Lower half of the body of a 42 g folding quadcopter; everything mounts on it. Datum: the floor under the middle of the four rotors, nose toward -y, z up, mm.

- Four arms turn on upright axes at (±20.4, ±27.2). Each has a 3.45 bore in an eye 7.6 across and a 6 wide beam, and fills z 18.15 to 22.55. Open, they point 29° from crosswise, away from the middle; each flank's pair folds 115° together. Both ends of travel need a stop.
- The upper half meets it at z 20.3. Over each arm axis its cheek starts at z 22.6, with a recess 3.4 across and 0.4 deep, and takes a 1.7 x 6 screw with its head at z 24.5. At the nose, two 1.4 x 10 screws go up into it at (±11.4, -34.6), with their heads seated at z 14.3.
- A battery case, 20 wide and 9.4 high, slides in from the tail along z 10.7 until its front is at y -12. Its lower edges are bevelled by 1.3; upside down it must not enter. Three grip ribs under its tail, 10 wide, reach down to z 9.5 between y 32.2 and 37.8.
- Circuit board: underside z 20.3, 1.4 x 5 screws at (±7.8, -14.2) and (±12, 18.6). The battery connector under it, 6 wide, reaches down to z 15.3 between y -16 and -11.4.
- A spring leaf, 0.3 thick and 2 high, holds each arm at both ends of its travel. It lies along the flank at x ±14.3, z 18.1 to 20.1, held by its neck at y ±17.2 and bent over a post at y ±22.3.
- The nose insert with the camera, 17.8 wide and 5.8 deep, sits in the chin. The middle of its face is at (0, -36.4, 15.5), and it looks 10° down.
- Wi-Fi board: underside z 16.7, y -29.6 to -16.2, on foam tape 14 x 9 and 1 thick.
- Each motor's two 0.5 mm leads are clipped at (±12.5, ±14.5).
- Falls of 1 m; 200,000 a year.

The shell has to be bearing, battery bay and board mount at once, which suits one ABS injection moulding with 1.1 mm walls.

Each arm turns on a 3.3 mm post that rises to z 23.0, the bottom of the upper half's recess. The screw clamps the cheek onto the post and leaves the arm its 0.1 mm of end play. The pilot hole runs down the post, so 4.5 mm of the screw sits in it, about 3 mm of that at full thread.

The lower cheek is 1.4 mm thick. The fork's closed side stops the open arm, and a block on the cheek stops the folded one. All of this is open upward, so the mould needs no slides.

Ribs at y -3 and 9 guide the battery case and carry the board's edges. Behind them, two rails fill the bay's lower corners with 1.15 mm bevels: the case's own bevels pass, its square upper edges don't. Bosses 3.2 mm across at the root take the board screws. Slots in the belly let air to the battery.

The ribs on the belly, the leaf seats and the ribs behind the nose insert are 1.2 to 1.3 mm thick where they meet the 1.1 mm outer wall, so sink will show there. The outside needs a fine spark-eroded texture to mask it.

CAD program (build123d, mm):

```python
"""Lower shell."""

import functools
import math
from build123d import *

WALL, RIB, DEEP_RIB, WEB = 1.1, 1.2, 1.3, 0.8  # ABS; a rib is drafted down to the least wall that fills; the posts of flank_rib meet the flank by a thin web, against sink
THIN_WALL = 1.05
DRAFT = 1.5
SHUT_DRAFT = 3
SEAM_Z = 20.3
BELLY_Z = 9.5
FLOOR_Z = BELLY_Z + WALL
PLAN = [(0, -40, 90), (10.7, -39.2, 0), (13.7, -36.2, 20), (15.6, -32.4, 3), (16.1, -8.6, 1.5), (13.3, -4.8, 1),
        (13.3, 1, 0), (13.8, 10, 10), (16.1, 15, 8), (15.5, 22, 0), (13.5, 37.7, 2), (7.2, 39.9, 0)]
ROOF_HALF = 18
SHELF_Z = 23
BUMPER_X, BUMPER_Y, BUMPER_D, BUMPER_H = 12.2, 36.6, 4, 1.2  # the lower rim stands out at the corners of the tail
LIP_Z, LIP_Y, CHIN_Y, CHIN_R = 18.9, -39, -29.3, 4
AIR_SLOT, AIR_SLOTS_X, AIR_SLOTS_Y = (8, 1.4), (-9, -3, 3, 9), (0, 5, 10, 15, 20)
PIVOT_X = 20.4
PIVOT_Y = 27.2
ARM_ANGLE = 29
FOLD = 115
LUG = [(-13, -5.4, 0), (-10.7, -8, 0), (-7.7, -5.4, 3), (2.2, -5.4, 3), (4.9, -3.2, 3), (4.9, 4, 2), (-5.5, 8.6, 0)]  # along and across the open arm
FORK_Z0 = 18.1
FORK_Z1 = 22.6
CHEEK_Z0 = 16.7
CHEEK_CHAMFER = 0.9
FRAME_W, FOLD_RELIEF, STOP_Y, STOP_PLAY = 1.1, 1, 31.1, 0.03
FOLD_STOP_U, FOLD_STOP_W, FOLD_STOP_Z = (4.8, 6.5, 7.7), 2.5, 19.4
POST_D = 3.3
POST_SPIGOT = 0.4
NOSE_SCREW = (1.4, 10, 2.7, 1.15)
PIVOT_PILOT, SMALL_PILOT, SCREW_PLAY = 1.35, 1.1, 0.2
LEAF_T = 0.3
LEAF_H = 2
LEAF_X = 14.3
LEAF_SEAT_Y = 17.2
LEAF_POST_Y = 22.3
LEAF_POST_X = 12.2
LEAF_SEAT_X = 13.3
LEAF_NECK = 0.8
BEAM_W = 6
CLIP_X, CLIP_Y, CLIP_Z, CLIP_TOP, CLIP_SLOT = 12.5, 14.5, 22.1, 23.6, 0.35
LENS_Y = -36.4
LENS_Z = 15.5
LENS_TILT = 10
BARREL_R = 5.6
WING_X = 8.9
WING_DROP = 1.9
NOSE_DEPTH = 5.8
NOSE_BOSS_X, NOSE_BOSS_Y, NOSE_BOSS_D, NOSE_BOSS_Z = 11.4, -34.6, 4.8, 13
NOSE_SEAT_Z, BOSS_D, FIT = 14.3, 3, 0.1
BOARD_HALF = 10.8
BOARD_Z = SEAM_Z
BOARD_SCREWS = ((7.8, -14.2), (12, 18.6))
WIFI_Y0 = -29.6
WIFI_Y1 = -16.2
WIFI_Z = 16.7
WIFI_RIBS = (-6, 0, 6)
WIFI_Y = (WIFI_Y0 + WIFI_Y1) / 2
TAPE = (14, 9, 1)
PACK_W = 20
PACK_Y0 = -12
PACK_Y1 = 38.4
PACK_Z1 = 20.1
PACK_PLAY = 0.2
PACK_KEY = 1.3
LID_Z = PACK_Z1 - WALL
GRIP_NOTCH = (14, 30.5, 3)
HEADER = (6, 1.6, 5)
BAY_HALF = PACK_W / 2 + PACK_PLAY
BOARD_RIBS_Y, RAIL_H, MOUTH_Y = (-3, 9), 2.5, 35


def level(z):
    return Plane.XY.offset(z)


def tan(degrees):
    return math.tan(math.radians(degrees))


def polar(radius, degrees):
    return radius * math.cos(math.radians(degrees)), radius * math.sin(math.radians(degrees))


def at_pivot(u, v, angle=ARM_ANGLE):
    """A point given along and across the rear left arm, in the plan of the fuselage."""
    (a, b), (c, d) = polar(u, angle), polar(v, angle + 90)
    return PIVOT_X + a + c, PIVOT_Y + b + d


LENS = Plane((0, LENS_Y, LENS_Z), x_dir=(1, 0, 0), z_dir=(0, *polar(1, 180 + LENS_TILT)))


def rounded(corners, z=0, inset=0):
    """A face on the level z through anticlockwise corners (x, y, radius), drawn in by inset."""
    points = []
    for before, (x, y, r), after in zip(corners[-1:] + corners, corners, corners[1:] + corners[:1]):
        a, b = Vector(x - before[0], y - before[1]).normalized(), Vector(after[0] - x, after[1] - y).normalized()
        inward = Vector(-a.Y - b.Y, a.X + b.X) / (1 + a.dot(b))
        points.append((Vector(x, y) + inward * inset, r and r - math.copysign(inset, a.cross(b).Z)))
    with BuildSketch(level(z)) as face:
        Polygon(*[p for p, _ in points], align=None)
        for point, radius in points:
            if radius > 0.3:
                fillet(face.vertices().sort_by_distance(point)[0], radius)
    return face.sketch


def drafted(sketch, z, taper):
    """A level sketch drawn out to the height z, with sides that lean in by taper."""
    start = sketch.faces()[0].center().Z
    with BuildPart() as prism:
        extrude(sketch, abs(z - start), dir=(0, 0, z - start))
        if taper:
            draft(prism.faces() - prism.faces().filter_by(Plane.XY), Plane((0, 0, start), z_dir=(0, 0, z - start)), taper)
    return prism.part


def block(x0, x1, y0, y1, z0, z1, taper=0):
    """A box drawn at z0, which narrows by taper toward z1."""
    with BuildSketch(level(z0)) as plan:
        with Locations(((x0 + x1) / 2, (y0 + y1) / 2)):
            Rectangle(abs(x1 - x0), abs(y1 - y0))
    return drafted(plan.sketch, z1, taper)


def pin(x, y, d, z0, z1, taper=0):
    """A round pin of diameter d at z0, which narrows by taper toward z1."""
    with BuildSketch(level(z0)) as plan:
        with Locations((x, y)):
            Circle(d / 2)
    return drafted(plan.sketch, z1, taper)


def both(shape):
    return [shape, shape.mirror(Plane.YZ)]


def four(shape):
    return both(shape) + both(shape.mirror(Plane.XZ))


def seam_plan(inset=0, z=SEAM_Z):
    return rounded(PLAN + [(-x, y, r) for x, y, r in PLAN[:0:-1]], z, inset)


@functools.cache
def lower_hull(inset=0):
    """The fuselage below the seam as one solid; with an inset, the room in it."""
    slant = inset * tan(22.5)
    with BuildPart() as hull:
        add(drafted(seam_plan(inset), BELLY_Z - 1, DRAFT))
        with BuildSketch(Plane.YZ):
            Polygon((CHIN_Y + slant, BELLY_Z + inset), (45, BELLY_Z + inset), (45, SHELF_Z), (-45, SHELF_Z), (-45, LIP_Z + inset), (LIP_Y + slant, LIP_Z + inset), align=None)
            fillet(vertices().sort_by_distance((CHIN_Y, BELLY_Z, 0))[0], CHIN_R - inset)
        extrude(amount=ROOF_HALF, both=True, mode=Mode.INTERSECT)
        add(block(-WING_X - inset, WING_X + inset, -45, LENS_Y - 0.2 + inset, BELLY_Z, LIP_Z + inset), mode=Mode.SUBTRACT)
    return hull.part


def lug_prism(z):
    """The outline of the rear left lug, drafted from the seam to z."""
    return drafted(rounded([(*at_pivot(u, v), r) for u, v, r in LUG], SEAM_Z), z, SHUT_DRAFT)


def fork_room(z0, z1, relief, taper=0):
    """The room that the arm sweeps, between the stop wall and the root frame; it opens into the fuselage for the leads."""
    side, frame, swing = BEAM_W / 2 + STOP_PLAY, LUG[0][1] + FRAME_W, math.radians(FOLD)
    back = side + relief
    reach = (frame + back * math.cos(swing)) / -math.sin(swing)
    stop = (STOP_Y - at_pivot(0, side)[1]) / math.sin(math.radians(ARM_ANGLE))
    root = at_pivot(-7.9, frame)
    corners = [(12, root[1]), root, at_pivot(reach, -back, ARM_ANGLE - FOLD), at_pivot(12, -back, ARM_ANGLE - FOLD), at_pivot(9, -9),
               at_pivot(9, side), at_pivot(stop, side), (12, STOP_Y)]
    return drafted(rounded([(x, y, 0) for x, y in corners], z0), z1, taper)


def nose_outline(grow, top):
    """The barrel and the two grille wings, seen along the lens axis."""
    with BuildSketch() as outline:
        Circle(BARREL_R + grow)
        with Locations((0, -WING_DROP - grow)):
            Rectangle(2 * (WING_X + grow), top + WING_DROP + grow, align=(Align.CENTER, Align.MIN))
    return outline.sketch


def nose_cradle():
    """The seat of the nose insert in the chin."""
    with BuildPart() as cradle:
        extrude(LENS.offset(FIT) * nose_outline(FIT / 2, 10), -NOSE_DEPTH - 2 * FIT)
        add(block(-WING_X - FIT / 2, WING_X + FIT / 2, LENS_Y + 2, LENS_Y + NOSE_DEPTH + 0.4, LENS_Z, SEAM_Z + 1))
    return cradle.part


def bay_mouth():
    return block(-BAY_HALF - 0.1, BAY_HALF + 0.1, MOUTH_Y, 45, SEAM_Z, FLOOR_Z, 0.5)


def pack_rail():
    """Guides the pack from the mouth on; the bevel at its foot stops a pack that is upside down."""
    key = PACK_KEY - 0.15
    with BuildPart() as rail:
        with BuildSketch(Plane.XZ.offset(-BOARD_RIBS_Y[1])):
            Polygon((BAY_HALF - key, FLOOR_Z), (BAY_HALF + THIN_WALL, FLOOR_Z), (BAY_HALF + THIN_WALL - 0.02, FLOOR_Z + RAIL_H), (BAY_HALF + 0.02, FLOOR_Z + RAIL_H),
                    (BAY_HALF, FLOOR_Z + key), align=None)
        extrude(amount=BOARD_RIBS_Y[1] - PACK_Y1 + 0.3)
    return rail.part


def bumper():
    with BuildPart() as rim:
        add(pin(BUMPER_X, BUMPER_Y, BUMPER_D, SEAM_Z, SEAM_Z - BUMPER_H, SHUT_DRAFT))
        fillet(rim.edges().group_by(Axis.Z)[0], BUMPER_H / 2)
    return rim.part


def lower_lug():
    """The lower cheek, with the lower halves of the root frame and the stop wall."""
    with BuildPart() as lug:
        add(lug_prism(CHEEK_Z0 + CHEEK_CHAMFER - 0.1))
        add(drafted(lug.faces().sort_by(Axis.Z)[0], CHEEK_Z0, 45))
    return lug.part


def fold_stop():
    """The block on the lower cheek that the folded arm lies against."""
    (near, far, heel), side = FOLD_STOP_U, BEAM_W / 2 + STOP_PLAY
    corners = [(near, -side - FOLD_STOP_W), (heel, -side - FOLD_STOP_W), (far, -side), (near, -side)]
    return drafted(rounded([(*at_pivot(u, v, ARM_ANGLE - FOLD), 0) for u, v in corners], FORK_Z0), FOLD_STOP_Z, 0)


def leaf_seat():
    """Two ribs: one has the slot for the leaf's neck, and the other ends in the post that the leaf bends over."""
    root, back, neck = FLOOR_Z - 0.2, LEAF_X - LEAF_T / 2, FORK_Z0 + (LEAF_H - LEAF_NECK) / 2
    with BuildPart() as seat:
        add(block(LEAF_SEAT_X - 0.1, ROOF_HALF, LEAF_SEAT_Y - DEEP_RIB / 2, LEAF_SEAT_Y + DEEP_RIB / 2, root, neck + LEAF_NECK, 0.5))
        add(block(back - FIT, back + LEAF_T, LEAF_SEAT_Y - RIB, LEAF_SEAT_Y + RIB, neck, SEAM_Z), mode=Mode.SUBTRACT)
        add(block(LEAF_POST_X - 0.1, ROOF_HALF, LEAF_POST_Y - DEEP_RIB / 2, LEAF_POST_Y + DEEP_RIB / 2, root, SEAM_Z, 0.5))
        add(block(back, ROOF_HALF, LEAF_POST_Y - WALL, LEAF_POST_Y + WALL, FORK_Z0, SEAM_Z), mode=Mode.SUBTRACT)
    return seat.part


def flank_rib(x0, x1, y):
    """A post on the floor, tied to the left flank by a web."""
    with BuildPart() as rib:
        add(block(x0, x1, y - DEEP_RIB / 2, y + DEEP_RIB / 2, FLOOR_Z - 0.2, SEAM_Z, 0.5))
        add(block(x1 - 0.5, ROOF_HALF, y - WEB / 2, y + WEB / 2, FLOOR_Z - 0.2, SEAM_Z, 0.5))
    return rib.part


def lead_clip():
    """A slotted post that pinches one motor's two leads, so that folding doesn't pull at their solder."""
    half = CLIP_SLOT / 2 + WALL
    with BuildPart() as clip:
        with BuildSketch(Plane.XZ.offset(-CLIP_Y)):
            with Locations((CLIP_X, SEAM_Z)):
                Rectangle(2 * half, CLIP_TOP - SEAM_Z, align=(Align.CENTER, Align.MIN))
            with Locations((CLIP_X, CLIP_Z)):
                Rectangle(CLIP_SLOT, CLIP_TOP - CLIP_Z, align=(Align.CENTER, Align.MIN), mode=Mode.SUBTRACT)
            chamfer(vertices().group_by(Axis.Y)[-1], 0.3)
        extrude(amount=WALL / 2, both=True)
    return clip.part


@functools.cache
def make_lower_shell():
    root, (front_x, front_y) = FLOOR_Z - 0.2, BOARD_SCREWS[0]
    with BuildPart() as ribs:
        for y in BOARD_RIBS_Y:  # guides of the pack, and bed of the flight board
            add(both(flank_rib(BAY_HALF - 0.05, BAY_HALF + RIB, y)))
        add(four(flank_rib(CLIP_X - WALL - CLIP_SLOT, CLIP_X + WALL + CLIP_SLOT, CLIP_Y)))
        add(both(block(BOARD_SCREWS[1][0] - 0.5, LEAF_X - 0.6, LEAF_SEAT_Y - DEEP_RIB / 2, LEAF_SEAT_Y + DEEP_RIB / 2, root, FORK_Z0, 0.5)))  # ties the board's rear boss to the leaf's seat
        for x in WIFI_RIBS:  # bed of the Wi-Fi board's tape
            add(block(x - RIB / 2, x + RIB / 2, WIFI_Y - TAPE[1] / 2, WIFI_Y + TAPE[1] / 2, root, WIFI_Z - TAPE[2], 0.5))
        add(block(-front_x, front_x, front_y - RIB / 2, front_y + RIB / 2, root, BOARD_Z - HEADER[2] - FIT, 0.5))
        add(both(block(front_x - RIB / 2, front_x + RIB / 2, front_y, PACK_Y0, root, LID_Z - 4, 0.5)))  # stops of the pack
        add(both(block(WING_X - 0.7, ROOF_HALF, WIFI_Y0 - 0.45, WIFI_Y0 - 0.45 + RIB, root, WIFI_Z, 0.5)))  # behind the nose insert, under the Wi-Fi board
        add(lower_hull(WALL / 2), mode=Mode.INTERSECT)
    with BuildPart() as shell:
        add(lower_hull())
        add(four(lower_lug()))
        add(both(bumper()))
        add(lower_hull(WALL), mode=Mode.SUBTRACT)
        add(ribs.part)
        add(nose_cradle(), mode=Mode.SUBTRACT)
        add(both(pin(NOSE_BOSS_X, NOSE_BOSS_Y, NOSE_BOSS_D, LIP_Z - 3, NOSE_BOSS_Z, 0.5)))
        add(both(pin(NOSE_BOSS_X, NOSE_BOSS_Y, NOSE_BOSS_D, LIP_Z - 3, SEAM_Z, 0.5)))
        add(both(pin(NOSE_BOSS_X, NOSE_BOSS_Y, NOSE_SCREW[2] + SCREW_PLAY, NOSE_BOSS_Z, NOSE_SEAT_Z)), mode=Mode.SUBTRACT)
        add(both(pin(NOSE_BOSS_X, NOSE_BOSS_Y, NOSE_SCREW[0] + SCREW_PLAY + 0.1, SEAM_Z, NOSE_SEAT_Z, 0.5)), mode=Mode.SUBTRACT)
        add(bay_mouth(), mode=Mode.SUBTRACT)
        add(both(pack_rail()))
        with BuildSketch(level(BELLY_Z)):  # air for the Wi-Fi board and the cell
            with Locations([(x, WIFI_Y + 1) for x in AIR_SLOTS_X]):
                SlotOverall(*AIR_SLOT, rotation=90)
            with Locations([(0, y) for y in AIR_SLOTS_Y]):
                SlotOverall(1.5 * AIR_SLOT[0], AIR_SLOT[1])
            with Locations((0, GRIP_NOTCH[1])):  # for the finger that draws the pack
                RectangleRounded(GRIP_NOTCH[0], 15, GRIP_NOTCH[2], align=(Align.CENTER, Align.MIN))
        extrude(amount=WALL, mode=Mode.SUBTRACT)
        add(four(fork_room(FORK_Z0, SEAM_Z, 0)), mode=Mode.SUBTRACT)
        add(four(fork_room(FOLD_STOP_Z, SEAM_Z, FOLD_RELIEF)), mode=Mode.SUBTRACT)
        add(four(fold_stop()))
        add([rib & lower_hull(WALL / 2) for seat in four(leaf_seat()) for rib in seat.solids()])
        add(four(pin(PIVOT_X, PIVOT_Y, POST_D, FORK_Z0, FORK_Z1 + POST_SPIGOT - 0.3, 0.5)))
        add(four(pin(PIVOT_X, PIVOT_Y, POST_D - 0.08, FORK_Z1 + POST_SPIGOT - 0.3, FORK_Z1 + POST_SPIGOT, 30)))
        add(four(pin(PIVOT_X, PIVOT_Y, PIVOT_PILOT + 0.04, FORK_Z1 + POST_SPIGOT, CHEEK_Z0 + WALL, 0.5)), mode=Mode.SUBTRACT)
        for y in BOARD_RIBS_Y:  # stubs that locate the flight board and the top shell
            add(both(block(BOARD_HALF + 0.2, PLAN[5][0] - WALL - FIT, y - WEB / 2 + 0.1, y + WEB / 2 - 0.1, SEAM_Z, SEAM_Z + 0.4)))
        add(four(lead_clip()))
        for x, y in BOARD_SCREWS:
            add(both(pin(x, y, BOSS_D + 0.2, root, BOARD_Z, 0.5)))
            add(both(pin(x, y, SMALL_PILOT + 0.04, BOARD_Z, BOARD_Z - 6, 0.5)), mode=Mode.SUBTRACT)
    return shell.part


result = make_lower_shell()
```
